- Keeps an encoder's body from turning while it follows the small wobble of the motor shaft that carries it.
- Encoder: two M3 threads at (0, ±21) from the shaft axis, in pads 8 across that stand 1 mm proud of its face; its 12 mm shaft passes through the middle.
- Motor: two posts 7.5 across with M3 threads at (±39, 0), on the other side of the plate from the encoder.
- Wobble: up to 0.05 mm sideways in any direction, 75 times a second, for life. Reaction on the encoder's bearings: 10 N at most.
- Stiffness against turning: at least 1000 N m/rad.
- The encoder's angle must be adjustable by 3° each way at assembly.
- Free room: 120 mm round the axis, but for a sensor's lead, 2 mm thick, that passes at (26, 41.5) as seen from the encoder's side. About 110 °C, dry.
- 10,000 a year.

The plate must be soft in both sideways directions but stiff in rotation. Two crossed pairs of straight blades do that: each bends easily across its length and pulls hard along it. The encoder's pair gives along y, the posts' pair along x, with a stiff frame between them.

It is stamped in one piece from 0.4 mm hard stainless 301, so no joint can creep. The blades are 1.5 mm wide in windows 53 mm long. Four free lengths of 22.5 mm at the encoder give 4 × 12EI/L³ = 90 N/mm, and the shorter ones at the posts about 120. A wobble of 0.05 mm then costs about 6 N, with about 105 MPa in the blades. I expect about 3300 N m/rad against turning, to be tested.

Slots 8 mm long at the posts let an M3 screw move 2.5 mm each way, which is 3.7 degrees. The 20 mm centre hole clears the shaft by 4 mm.

The part in CadQuery (millimetres):

```python
"""Torque plate. A stiff frame floats between two pairs of blades: those at the posts give along x, those at the encoder along y, and all are stiff along their length."""

import cadquery as cq

POST_X = 39
ENCODER_HOLES = 42
PLATE_T, PLATE_H, PLATE_BORE, PLATE_SLOT, PLATE_PAD, PLATE_R = 0.4, 66, 20, 8, 8, 0.6
BLADE_W, BLADE_SPAN, BLADE_ROOM = 1.5, 53, 11  # the plate's spring blades, and the windows that they cross
CLEAR = {2.5: 2.9, 3: 3.4, 4: 4.5, 5: 5.5, 6: 6.6}
POSTS = [(POST_X, 0), (-POST_X, 0)]
ENCODER_SCREWS = [(0, ENCODER_HOLES / 2), (0, -ENCODER_HOLES / 2)]


def is_inner_corner(edge):
    x, y = abs(edge.Center().x), abs(edge.Center().y)
    return y < BLADE_SPAN / 2 + 1 and x < POST_X + BLADE_W and abs(x - POST_X + PLATE_PAD / 2) > 0.1


# frame with its windows
plate = (
    cq.Workplane("XY")
    .rect(2 * POST_X + BLADE_W, PLATE_H)
    .extrude(PLATE_T)
    .edges("|Z")
    .fillet(3)
    .pushPoints(ENCODER_SCREWS)
    .rect(BLADE_SPAN, BLADE_ROOM)
    .cutBlind(PLATE_T)
    .pushPoints(POSTS)
    .rect(BLADE_ROOM, BLADE_SPAN)
    .cutBlind(PLATE_T)
)

# blades and screw pads
plate = (
    plate.pushPoints(ENCODER_SCREWS)
    .rect(BLADE_SPAN, BLADE_W)
    .extrude(PLATE_T)
    .pushPoints(POSTS)
    .rect(BLADE_W, BLADE_SPAN)
    .extrude(PLATE_T)
    .pushPoints(ENCODER_SCREWS)
    .circle(PLATE_PAD / 2)
    .extrude(PLATE_T)
    .pushPoints(POSTS)
    .slot2D(PLATE_SLOT + PLATE_PAD - CLEAR[3], PLATE_PAD, 90)
    .extrude(PLATE_T)
)
plate = plate.edges("|Z").filter(is_inner_corner).fillet(PLATE_R)

# bore, screw holes and slots
result = (
    plate.pushPoints([(0, 0)])
    .circle(PLATE_BORE / 2)
    .cutBlind(PLATE_T)
    .pushPoints(ENCODER_SCREWS)
    .circle(CLEAR[3] / 2)
    .cutBlind(PLATE_T)
    .pushPoints(POSTS)
    .slot2D(PLATE_SLOT, CLEAR[3], 90)
    .cutBlind(PLATE_T)
)
```
